Between the palm cover of a robotic hand and its four fingers a gap remains, which this part closes. To change a finger, a user must be able to take it off while the palm cover stays on.

Origin on the wrist axis at the mounting face; z up, palm toward -y.

- Knuckle axes at y -4, (x, z): (-31, 107), (-11, 112), (9.5, 111.5), (31, 105.5), leaning outward 2°, 1°, 1°, 3°.
- Fingers are 14.5 mm wide, 16.7 mm over the hinge screws. They fold 82° toward the palm and then reach no more than 6.2 mm below their axes at the cover.
- Finger housings: 14.5 mm wide, front face y -9.
- Seam with the palm cover: arched, z 90 at the sides, 95 near the middle.
- Fixing: the palm cover's two upper M1.6 screws, at (-21.5, 89.7) and (20.5, 88), leave 1.2 mm between its bosses and a plate at y -9.
- Back cover meets it at y 0 and ends at z 108.3.
- Outside flush with both covers: at z 93 they span x -42 to 42.8, and the palm face lies at y -14.7.
- 500 a year.

Removal decides the fixing. Two tabs, 5 mm wide and 1.2 mm thick, reach down under the palm cover's upper screws. With those two screws out, the cover slides up and off, and no screw of its own shows.

Four scoops let the fingers fold. Each is about 17 mm wide at its lower part, for the 14.5 mm finger, and 18 mm at the knuckle, where the hinge screws stand out. It reaches nearly 12 mm below the axis, over 5 mm clear of a folded finger. Each scoop follows its finger's lean, and its rim is bevelled.

The shape is too intricate to mill 500 times, so it is moulded in PC-ABS. The webs between the scoops would be thick lumps that sink as they cool; three drafted cores hollow them from behind. Two of them are 1.8 mm wide. Between index and middle finger a core of that width, at x -20.8, would leave only 0.24 mm of wall to the index finger's scoop, too thin for PC-ABS to fill reliably. The core there is therefore 1.5 mm wide and lies at x -20.4, which leaves about 0.8 mm on both sides. Openings round the housings have 0.45 mm of play.

The model, in CadQuery:

```python
"""Knuckle cover."""

import math
import cadquery as cq

WIDTH = 14.5
HOUSING_FRONT = -5
MOUNT_END = -19
KNUCKLE_Y = -4
FINGERS = {  # knuckle x, z, fan, proximal, tip
    "index": (-31, 107, -2, "short", "long"),
    "middle": (-11, 112, -1, "long", "long"),
    "ring": (9.5, 111.5, 1, "long", "medium"),
    "little": (31, 105.5, 3, "short", "short"),
}
DRAFT = 1
HAND_ROWS = [(17.5, -24.3, 24.3, -24.3, 24.3, (2, 2), 0), (20, -29.5, 30.5, -24.5, 24.5, (2.2, 2.2), 0), (24, -35, 36.5, -24.5, 24.6, (2.5, 2.5), 0),
             (33, -40, 41.5, -24.3, 24.9, (3.4, 3), 0), (44, -41.5, 43.5, -23, 25.5, (4.8, 3.4), 0), (56, -42, 43.5, -20, 25.8, (5.6, 4), 0), (68, -42, 43.3, -17, 25.7, (5.6, 4.6), 0),
             (80, -42, 43, -15.5, 25.4, (5.6, 5), 0), (93, -42, 42.8, -14.7, 24.1, (6.4, 5), 0), (99, -42, 42.5, -13.2, 23.2, (7, 5), 0), (104, -41.8, 42.2, -9, 22.3, (7.5, 5), 0),
             (107, -41.6, 41.8, -5.5, 21.4, (7.3, 5), 0), (109, -41.2, 41.4, -3, 20, (6.8, 5), 0)]
ROOM_ROWS = [(16, -21.5, 21.5, -22.3, 22.7, (2, 2), 0), (19.5, -23.5, 23.8, -22.6, 23, (2, 2), 0), (21.7, -28.5, 29.5, -22.7, 23.1, (2.2, 2.2), 0), (25.3, -33.6, 35.1, -22.7, 23.2, (2.5, 2.5), 0),
             (33.5, -38.3, 39.8, -22.5, 23.6, (3.4, 3), 0), (44, -39.7, 41.7, -21.2, 24.2, (4.8, 3.4), 0), (56, -40.2, 41.7, -18.1, 24.5, (5.6, 4), 0), (68, -40.2, 41.5, -15.2, 24.4, (5.6, 4.6), 0),
             (80, -40.2, 41.2, -13.7, 24.1, (5.6, 5), 0), (93, -40.2, 41, -12.9, 22.8, (6.4, 5), 0), (98.5, -40.2, 40.7, -11.5, 21.9, (7, 5), 0), (103, -40, 40.4, -7.5, 21, (7.5, 5), 0),
             (106.5, -39.8, 40, -3.5, 20.1, (7.3, 5), 0)]
COVER_BOTTOM, COVER_TOP = 18, 108.3
ARCH = [(-48, 84.5), (-34, 84.6), (-21, 87.4), (-7, 89.8), (9, 88.6), (24, 85.2), (38, 84), (50, 84)]  # the line that the seam and the undersides of the webs follow
SEAM = 5.6
WEB_Z = 9.4
WEB_CORES = [(-20.4, 99.4, 1.5), (-0.8, 101.4, 1.8), (19.9, 98.4, 1.8)]  # x, z and diameter; the first is slimmer, to leave 0.8 of wall on both sides
WEB_STEPS, WEB_STEP = [(-21.2, 98.4, 25), (-0.8, 100.4, 0), (20, 97.6, -20)], (2.4, 1.7)  # the scoops' bevel runs on across each web: x, z and slant; its depth and rise
WEB_DIP, WEB_DIP_R = 0.6, 4  # hollow in the top of each web
SCOOP_DEPTH, SCOOP_W, SCOOP_MOUTH, SCOOP_R, SCOOP_BEVEL, SCOOP_WALL, KNUCKLE_PLAY = 11.5, 16.8, 18, 3, 1.1, 1.1, 0.45
PALM_SCREWS = [(-21.5, -10.2, 89.7), (20.5, -10.2, 88), (35, -9, 55), (4.5, -16, 23)]  # where each boss bears
TAB_W = 5
PLATE_FRONT = KNUCKLE_Y + HOUSING_FRONT
CLEARANCE = {1.6: 1.8, 2: 2.2, 3: 3.4}


def section(z, x0, x1, y0, n, mid, spans):
    """The palm half of the outline at z: x0 to x1 wide at the parting mid, out to y0, of fullness n. It leans in from mid, for draft."""
    x, half, high = (x0 + x1) / 2, (x1 - x0) / 2, y0 - mid
    lean = 0.03 * abs(high)
    turns = [k * math.pi / 400 for k in range(401)]
    rise = [abs(math.sin(t)) ** (2 / n) if 0 < k < 400 else 0 for k, t in enumerate(turns)]
    fine = [cq.Vector(x + (half - lean * r) * math.copysign(abs(math.cos(t)) ** (2 / n), math.cos(t)), mid + high * r, z) for t, r in zip(turns, rise)]
    run = [0]
    for a, b in zip(fine, fine[1:]):
        run.append(run[-1] + (b - a).Length)
    points, i = [fine[0]], 0
    for k in range(1, spans):
        s = run[-1] * k / spans
        while run[i + 1] <= s:
            i += 1
        points.append(fine[i] + (fine[i + 1] - fine[i]) * ((s - run[i]) / (run[i + 1] - run[i])))
    points.append(fine[-1])
    ways = [cq.Vector(-lean, way * high, 0).normalized() * (run[-1] / spans) for way in (1, -1)]
    curve = cq.Edge.makeSpline(points, ways, parameters=list(range(spans + 1)), scale=False)
    return cq.Wire.assembleEdges([curve, cq.Edge.makeLine(points[-1], points[0])])


def between(rows, steps, s):
    """The row at distance s, on curves that pass through the given rows and never overshoot them."""
    rates = [[(v - u) / h for u, v in zip(a, b)] for a, b, h in zip(rows, rows[1:], steps)]
    slopes = [rates[0], *([2 * p * q / (p + q) if p * q > 0 else 0 for p, q in zip(a, b)] for a, b in zip(rates, rates[1:])), rates[-1]]
    k = 0
    while k < len(steps) - 1 and s > steps[k]:
        s, k = s - steps[k], k + 1
    t, h = s / steps[k], steps[k]
    return [(1 + 2 * t) * (1 - t) ** 2 * a + t * (1 - t) ** 2 * h * p + t * t * (3 - 2 * t) * b + t * t * (t - 1) * h * q
            for a, b, p, q in zip(rows[k], rows[k + 1], slopes[k], slopes[k + 1])]


def body(rows, past=0, count=36, spans=20):
    """A smooth solid through rows: the half before the parting, and past beyond it."""
    flat = [(*r[:5], r[5][1], r[6]) for r in rows]
    steps = [math.hypot(b[0] - a[0], max(abs(v - u) for u, v in zip(a[1:5], b[1:5]))) for a, b in zip(flat, flat[1:])]
    even = [between(flat, steps, i * sum(steps) / (count - 1)) for i in range(count)]
    return cq.Solid.makeLoft([section(z, x0, x1, y0, n, mid + past, spans) for z, x0, x1, y0, _, n, mid in even])


def polar(r, degrees, centre=(0, 0)):
    return centre[0] + r * math.cos(math.radians(degrees)), centre[1] + r * math.sin(math.radians(degrees))


def rod(d, start, way, length, draft):
    """A cone that widens along its way."""
    return cq.Solid.makeCone(d / 2, d / 2 + length * math.tan(math.radians(draft)), length, cq.Vector(*start), cq.Vector(*way))


def prism(points, width):
    """An outline of (y, z) points, drawn out to both sides of x = 0."""
    return cq.Workplane("YZ", origin=(-width / 2, 0, 0)).polyline(points).close().extrude(width)


def knuckle_at(finger):
    x, z, fan, *_ = FINGERS[finger]
    return cq.Location((x, KNUCKLE_Y, z), (0, 1, 0), fan)


def at_knuckles(shape):
    """A copy of the shape in each housing's frame."""
    return cq.Workplane().newObject([shape.moved(knuckle_at(f)) for f in FINGERS])


def arch_band(top, bottom, draft=0):
    """All between two copies of the arch, lifted by top and by bottom; with draft it rises toward the palm side."""
    upper, lower = ([cq.Vector(x, 2, z + lift) for x, z in ARCH] for lift in (top, bottom))
    rim = cq.Wire.assembleEdges([cq.Edge.makeSpline(upper), cq.Edge.makeLine(upper[-1], lower[-1]),
                                 cq.Edge.makeSpline(lower[::-1]), cq.Edge.makeLine(lower[0], upper[0])])
    return cq.Solid.extrudeLinear(rim, [], cq.Vector(0, *polar(-45, -draft)))


def cover_ends():
    """Trims the covers at the wrist and between the fingers, with draft to both sides of the parting."""
    lean = 40 * math.tan(math.radians(DRAFT))
    return prism([(0, COVER_BOTTOM), (40, COVER_BOTTOM + lean), (40, COVER_TOP - lean), (0, COVER_TOP), (-40, COVER_TOP - lean), (-40, COVER_BOTTOM + lean)], 120)


def scoop(grow=0):
    """The notch in the palm side through which a finger folds, in its housing's frame."""
    rings = []
    for y in (-20, 10):
        more = grow + (4 - y) * math.tan(math.radians(DRAFT))
        half = [(SCOOP_W / 2 + more, -SCOOP_DEPTH - more), (SCOOP_MOUTH / 2 + more, -2), (SCOOP_MOUTH / 2 + more, 20)]
        outline = [cq.Vector(x, y, z) for x, z in half] + [cq.Vector(-x, y, z) for x, z in half[::-1]]
        face = cq.Face.makeFromWires(cq.Wire.makePolygon(outline, close=True))
        corners = [v for v in face.Vertices() if v.Z < -SCOOP_DEPTH / 2]
        rings.append(face.fillet2D(1 if grow else SCOOP_R, corners).outerWire())
    return cq.Solid.makeLoft(rings, True)


def knuckle_slot(corner=0.5):
    """The opening for a housing in the front cover, in the housing's frame."""
    start, end = -KNUCKLE_Y + 1, HOUSING_FRONT - KNUCKLE_PLAY
    half = WIDTH / 2 + KNUCKLE_PLAY
    mouth = half + abs(end - start) * math.tan(math.radians(DRAFT))
    return (
        cq.Workplane("XY", origin=(0, 0, MOUNT_END - 1))
        .polyline([(mouth, start), (half, end), (-half, end), (-mouth, start)])
        .close()
        .extrude(30)
        .edges("|Z")
        .edges("<Y")
        .fillet(corner)
        .val()
    )


hand_skin = cq.Workplane(obj=body(HAND_ROWS)).intersect(cover_ends())


def palm_y(x, z):
    line = cq.Edge.makeLine(cq.Vector(x, -40, z), cq.Vector(x, 10, z))
    return min(v.Y for v in line.intersect(hand_skin.val()).Vertices())


def knuckle_room():
    room = (
        cq.Workplane(obj=body(ROOM_ROWS, past=1))
        .cut(at_knuckles(scoop(SCOOP_WALL)))
        .cut(arch_band(40, WEB_Z, -DRAFT))
    )
    widening = 2 * 11 * math.tan(math.radians(DRAFT))
    for x, _, z in PALM_SCREWS[:2]:
        room = room.cut(
            cq.Workplane("XZ", origin=(x, PLATE_FRONT, z + 6))
            .rect(TAB_W, 12)
            .workplane(offset=11)
            .rect(TAB_W + widening, 12 + widening)
            .loft(ruled=True)
        )
    cores = [rod(d, (x, PLATE_FRONT, z), (0, 1, 0), 10, DRAFT) for x, z, d in WEB_CORES]
    return room.union(at_knuckles(knuckle_slot())).union(cq.Workplane().newObject(cores))


def scoop_bevel(finger):
    """What is cut off a scoop's rim: a wedge that follows the skin, and runs out where the skin turns away."""
    at, corner = knuckle_at(finger), (SCOOP_W / 2 - SCOOP_R + 0.4, SCOOP_R - SCOOP_DEPTH - 0.2)
    half = [((corner[0] / 2, corner[1]), -90), *((corner, a) for a in (-90, -60, -30, -5)), *(((corner[0] + 0.06 * rise, corner[1] + rise), -4) for rise in (2, 4, 6, 8))]
    sections = []
    for centre, a in [*(((-x, z), 180 - a) for (x, z), a in half[::-1]), *half]:
        ends = []
        for more in (-0.4, SCOOP_BEVEL + 0.3):
            x, z = polar(SCOOP_R + more, a, centre)
            x, _, z = (at * cq.Location((x, 0, z))).toTuple()[0]
            ends.append((x, z, palm_y(min(max(x, -39), 39.5), min(z, 104.5))))
        (x0, z0, inner), (x1, z1, outer) = ends
        deep, high = inner + SCOOP_BEVEL + 0.4, outer - 0.3
        points = [(x0, deep, z0), (x1, high, z1), (x1, -20, z1), (x0, -20, z0)]
        sections.append(cq.Wire.makePolygon([cq.Vector(*p) for p in points], close=True))
    return cq.Solid.makeLoft(sections, True)


def web_step(x, z, slant):
    """What is cut off a web between two scoops: a bevel, and a flat facet above it."""
    y, (depth, rise) = palm_y(x, z), WEB_STEP
    top = (HAND_ROWS[-2][3], HAND_ROWS[-2][0] + 1 - z)
    wedge = prism([(y - depth, -rise), (y + depth, rise), top, (y - depth, top[1])], 16).val()
    return (
        cq.Workplane(obj=wedge.moved(cq.Location((x, 0, z), (0, 1, 0), -slant)))
        .intersect(cq.Workplane("XY", origin=(x, -10, 60)).box(8, 20, 120))
    )


def web_dips():
    """The hollows between the fingers, on the palm side."""
    return cq.Workplane().newObject(
        [rod(2 * WEB_DIP_R, (x, 1, COVER_TOP + WEB_DIP_R - WEB_DIP), (0, -1, 0), 30, DRAFT) for x, *_ in WEB_STEPS]
    )


part = hand_skin.intersect(arch_band(40, SEAM, DRAFT)).cut(knuckle_room())

# Two tabs lie under the palm cover's upper screws; with these out the cover slides up and off, and bares the fingers' screws
for x, _, z in PALM_SCREWS[:2]:
    part = part.union(
        cq.Workplane("XZ", origin=(x, PLATE_FRONT, z))
        .moveTo(-TAB_W / 2, 0)
        .threePointArc((0, -TAB_W / 2), (TAB_W / 2, 0))
        .lineTo(TAB_W / 2, 5)
        .lineTo(-TAB_W / 2, 5)
        .close()
        .moveTo(0, 0)
        .circle(CLEARANCE[1.6] / 2)
        .extrude(PLATE_FRONT - PALM_SCREWS[0][1])
    )

part = part.cut(at_knuckles(scoop()))
for finger in FINGERS:
    part = part.cut(scoop_bevel(finger))
for step in WEB_STEPS:
    part = part.cut(web_step(*step))

result = part.cut(web_dips())
```
